A parked robot vacuum meets its dock at this panel. Datum: dock's back y = 0, floor z = 0, middle x = 0; the robot, a disc of radius 170, arrives from −y. Its rear stops at y −105 at z 98, and leans 9.3° away from the panel toward the top.

The panel fills a gap in a round wall: 3 thick, inside radius 174 about y −271, gap 237 wide at z 53 and 239 at z 202. It stands on two screw bosses with tops at z 61, at (57, −88) and (−49, −88). Under it lies the dock's plinth, whose top is at z 53 back from y −104.5 and falls at 10.3° forward of that. The comb that washes the robot's mop cloth passes under the wall from x ±78 outward, and needs 6.6 mm of height over the plinth there.

It carries:
- suction spigot 56 × 20 at x 0, z 98; duct lugs at x ±41, y −82
- refill nozzle, 7 mm neck, at x −54, z 117
- charging springs screwed at x ±100, y −119.5, z 170, reaching forward at z 130 to y −144
- beacon window, x −42 to 56, z 122 to 197

The robot has tapered sockets (6° a side, mouth 33 × 20, 15 deep) at x ±60, z 96. Centre it within 1 mm. Splashed; 150,000 a year.

Everything the robot touches has to line up, so one ABS moulding carries it all. The mould opens along the robot's path, which is also the direction of the pegs and ports.

Two hollow pegs enter the sockets. They taper at 6° like the sockets, and a 35° nose leads them in. At y −124 each is 30.5 mm wide, which leaves about 0.6 mm of play either way. They are only 10.5 mm high, so the robot can still settle in height and tilt.

At the charging springs the leaning robot stands some 15 mm off the wall. Hollow blocks about 25 mm square therefore reach forward round the charging springs and follow the robot's round with 2.5 mm to spare. A slot in each lets the spring through.

The panel is about 0.3 mm smaller than its gap on each side. Its two feet have screw slots open to the rear, so they release from the mould without side cores.

The part in FreeCAD (millimetres):

```python
"""Back panel."""

import math
import FreeCAD as App
import Part
from FreeCAD import Vector

DRAFT = 0.5
LEAN = math.tan(math.radians(DRAFT))
WALL = 3
SCREW, SMALL = 2.9, 2.2  # thread-forming screws
PILOT = {SCREW: 2.3, SMALL: 1.75}
CLEAR = {SCREW: 3.2, SMALL: 2.5}
BOSS = {SCREW: 6.2, SMALL: 4.8}


def sin(a):
    return math.sin(math.radians(a))


def cos(a):
    return math.cos(math.radians(a))


def tan(a):
    return math.tan(math.radians(a))


def both(*points):
    """Each point and its mirror image across x = 0."""
    return [(side * p[0], *p[1:]) for p in points for side in (1, -1)]


def bearing(r, a):
    """The place at radius r, a degrees to the left of the robot's nose."""
    return r * sin(a), -r * cos(a)


def place(position, pitch=0):
    return App.Placement(Vector(position), App.Rotation(Vector(1, 0, 0), pitch))


BAY_Z = 202
SLOPE = 10.3
PLINTH_Z = 53
KNEE_Y = -104.5
BAY_CENTRE_Y, BAY_R, PANEL_X = -271, 173, 118
BEACON_WINDOW = [(-42, 122, 2), (56, 122, 2), (56, 166, 3), (42, 173, 3), (42, 197, 2), (-42, 197, 2)]
TROUGH_BACK = (148, -105)
RISER = (16, 56, -80, -52)
RADIUS = 170
PORT, SOCKET_X, REFILL = (59, 19, 41), 60, (-54, 63)
PLATE_ANGLE = 144
PLATE_Z = 78.5
CASTER_Y = -128
CASTER_R = 12
TILT, STAND = 7, (0, -308, 24.3)
ROBOT = place(STAND, TILT)
CASTER_AT = ROBOT.multVec(Vector(0, CASTER_Y, CASTER_R))
HOME, HOME_PITCH, AWAY = 42, 2.3, 450
OUTWARD = Vector(0, -AWAY, CASTER_R - CASTER_AT.z).normalize()
DOCKED = place(CASTER_AT - OUTWARD * HOME) * place((0, 0, 0), HOME_PITCH) * place(CASTER_AT * -1) * ROBOT


def docked(*point):
    return DOCKED.multVec(Vector(*point))


PLATFORM_Z = PLINTH_Z + 8
PANEL_FEET = [(57, -88), (-49, -88)]
RAIL_X = 134
COMB_ROOM = 6.6
SUCTION = docked(0, RADIUS, PORT[2])
NOZZLE = docked(REFILL[0], 153, REFILL[1])
PEG = docked(SOCKET_X, 158, PORT[2])
CONTACT = docked(*bearing(RADIUS, PLATE_ANGLE), PLATE_Z)
CONTACT_ROOT = (-119.5, CONTACT.z + 40)
DUCT_EAR = 41


def poly(y, *corners):
    """A polygon in (x, z) at depth y, each corner (x, z, r) rounded."""
    points = [Vector(x, y, z) for x, z, r in corners]
    arcs = []
    for i, at in enumerate(points):
        r = corners[i][2]
        back = (points[i - 1] - at).normalize()
        ahead = (points[(i + 1) % len(points)] - at).normalize()
        angle = back.getAngle(ahead) / 2
        reach = r / math.tan(angle)
        middle = at + (back + ahead).normalize() * (r / math.sin(angle) - r)
        arcs.append((at + back * reach, middle, at + ahead * reach))
    edges = []
    for i, arc in enumerate(arcs):
        edges.append(Part.Arc(*arc).toShape())
        edges.append(Part.LineSegment(arc[2], arcs[(i + 1) % len(arcs)][0]).toShape())
    return Part.Wire(edges)


def patch(y, x, z, w, h, r):
    return poly(
        y,
        (x - w / 2, z - h / 2, r),
        (x + w / 2, z - h / 2, r),
        (x + w / 2, z + h / 2, r),
        (x - w / 2, z + h / 2, r),
    )


def oval(y, x, z, w, h):
    r = h / 2
    s = w / 2 - r
    a, b = Vector(x - s, y, z - r), Vector(x + s, y, z - r)
    c, d = Vector(x + s, y, z + r), Vector(x - s, y, z + r)
    return Part.Wire([
        Part.LineSegment(a, b).toShape(),
        Part.Arc(b, Vector(x + w / 2, y, z), c).toShape(),
        Part.LineSegment(c, d).toShape(),
        Part.Arc(d, Vector(x - w / 2, y, z), a).toShape(),
    ])


def block(x, z, w, h, r, a, b, draft):
    """A rounded block from y = a to y = b, narrowing by draft."""
    inset = abs(b - a) * tan(draft)
    return Part.makeLoft([patch(a, x, z, w, h, r), patch(b, x, z, w - 2 * inset, h - 2 * inset, r - inset)], True, True)


def slot(x, z, w, h, a, b, draft):
    """An oval block from y = a to y = b, narrowing by draft."""
    inset = abs(b - a) * tan(draft)
    return Part.makeLoft([oval(a, x, z, w, h), oval(b, x, z, w - 2 * inset, h - 2 * inset)], True, True)


def cone(x, z, d, a, b, draft=DRAFT):
    """A round block from y = a to y = b, narrowing by draft."""
    length = abs(b - a)
    return Part.makeCone(d / 2, d / 2 - length * tan(draft), length, Vector(x, a, z), Vector(0, math.copysign(1, b - a), 0))


def through(wire, a, b):
    """The outline, drawn at y = a, extruded straight to y = b."""
    return Part.Face(wire).extrude(Vector(0, b - a, 0))


def bosses(body, points, root, top, screw, deep):
    """Screw bosses, cored down to the wall that they stand on."""
    way = math.copysign(1, top - root)
    for x, z in points:
        body = body.fuse(cone(x, z, BOSS[screw] + 2 * LEAN * abs(top - root), root - way * 0.5, top))
        body = body.cut(cone(x, z, PILOT[screw] + 0.06, top, top - way * deep))
    return body


def plinth_z(y):
    return PLINTH_Z - max(KNEE_Y - y, 0) * tan(SLOPE)


def under_plinth(lift=0):
    line = [(-300, -20), (-300, plinth_z(-300) + lift), (KNEE_Y, PLINTH_Z + lift), (40, PLINTH_Z + lift), (40, -20), (-300, -20)]
    wire = Part.makePolygon([Vector(-250, y, z) for y, z in line])
    return Part.Face(wire).extrude(Vector(500, 0, 0))


def bay(z0, z1, wider=0):
    """The round bay in which the robot parks."""
    r = BAY_R + wider
    return Part.makeCone(r + LEAN * z0, r + LEAN * z1, z1 - z0, Vector(0, BAY_CENTRE_Y, z0))


def comb_way(side):
    """The gap under the bay's wall, through which the comb runs."""
    inset = 50 * tan(1)
    x0, x1 = 78, RAIL_X + 1
    corners = [(x0, 20), (x1, 20), (x1 - inset, 70), (x0 + inset, 70), (x0, 20)]
    wire = Part.makePolygon([Vector(side * x, -200, z) for x, z in corners])
    return through(wire, -200, TROUGH_BACK[1] - 2).common(under_plinth(COMB_ROOM))


def slotted_foot(x, y, z, thick):
    """The notch of a foot that is moulded sideways: open toward the back, round the screw."""
    r, z0 = CLEAR[SCREW] / 2, z - 0.5
    a, b = Vector(x - r, y, z0), Vector(x + r, y, z0)
    c, d = Vector(x + 1.9, y + 14, z0), Vector(x - 1.9, y + 14, z0)
    wire = Part.Wire([
        Part.Arc(a, Vector(x, y - r, z0), b).toShape(),
        Part.LineSegment(b, c).toShape(),
        Part.LineSegment(c, d).toShape(),
        Part.LineSegment(d, a).toShape(),
    ])
    return Part.Face(wire).extrude(Vector(0, 0, thick + 1))


def beside_robot(gap):
    """The parked robot's round, that much larger."""
    robot = Part.makeCylinder(RADIUS + gap, 120)
    robot.Placement = DOCKED
    return robot


def half(z):
    return PANEL_X + 1.7 - LEAN * (240 - z)


front, behind = bay(20, 240), bay(20, 240, WALL)
corners = [(-half(30), 30), (half(30), 30), (half(BAY_Z), BAY_Z), (-half(BAY_Z), BAY_Z), (-half(30), 30)]
panel = through(Part.makePolygon([Vector(x, -150, z) for x, z in corners]), -150, -90)
panel = panel.common(behind).cut(front)
panel = panel.cut(under_plinth())
for side in (1, -1):
    panel = panel.cut(comb_way(side))

for x, z in both((CONTACT.x, CONTACT.z)):
    groove = through(patch(-150, x, z, 27, 27, 3), -150, -112).cut(through(patch(-150, x, z, 24.6, 24.6, 2), -150, -112))
    panel = panel.cut(groove.common(bay(20, 240, 0.6)))
    panel = panel.fuse(block(x, z, 25, 25, 4.5, -118, -152, 6).common(behind).cut(beside_robot(2.5))).removeSplitter()
    panel = panel.cut(block(x, z, 20.6, 20.6, 3.8, -118, -152, 6).cut(beside_robot(4.7)))
    panel = panel.cut(block(x, z, 10, 11.6, 1, -152, -128, 1))

for x, z in both((PEG.x, PEG.z)):  # home, they leave the sockets 0.6 mm of play sideways
    peg = slot(x, z, 35.4, 15.4, -101, -124, 6).fuse(slot(x, z, 30.5, 10.5, -124, -128.5, 35))
    panel = panel.fuse(peg.common(behind)).removeSplitter()
    panel = panel.cut(slot(x, z, 31.4, 11.4, -99, -124.6, 6))

panel = panel.fuse(cone(NOZZLE.x, NOZZLE.z, 22, -100, -110.5, 12).common(behind)).removeSplitter()
panel = panel.cut(cone(NOZZLE.x, NOZZLE.z, 18.2, -98.6, -108.3, 12))
panel = panel.cut(Part.makeCylinder(3.5, 12, Vector(NOZZLE.x, -112, NOZZLE.z), Vector(0, 1, 0)))

for x, y in PANEL_FEET:
    inset = LEAN * (y + 4 + 107)
    foot = Part.makeWedge(
        x - 4.5, -107, PLATFORM_Z, PLATFORM_Z + inset, x - 4.5 + inset,
        x + 4.5, y + 4, PLATFORM_Z + 2.4, PLATFORM_Z + 2.4 - inset, x + 4.5 - inset,
    )
    panel = panel.fuse(foot.cut(bay(20, 240, 1))).removeSplitter()
    panel = panel.cut(slotted_foot(x, y, PLATFORM_Z, 2.4))

panel = bosses(panel, both((DUCT_EAR, SUCTION.z)), -100.3, RISER[2] - 2.4, SCREW, 14)
panel = bosses(panel, both((CONTACT.x, CONTACT_ROOT[1])), -125.7, CONTACT_ROOT[0], SMALL, 6.7)
panel = panel.cut(through(patch(-120, 0, SUCTION.z, 56.4, 20.4, 3), -120, -90))
panel = panel.cut(through(poly(-120, *BEACON_WINDOW), -120, -90))

result = panel.removeSplitter()
Part.show(result)
```
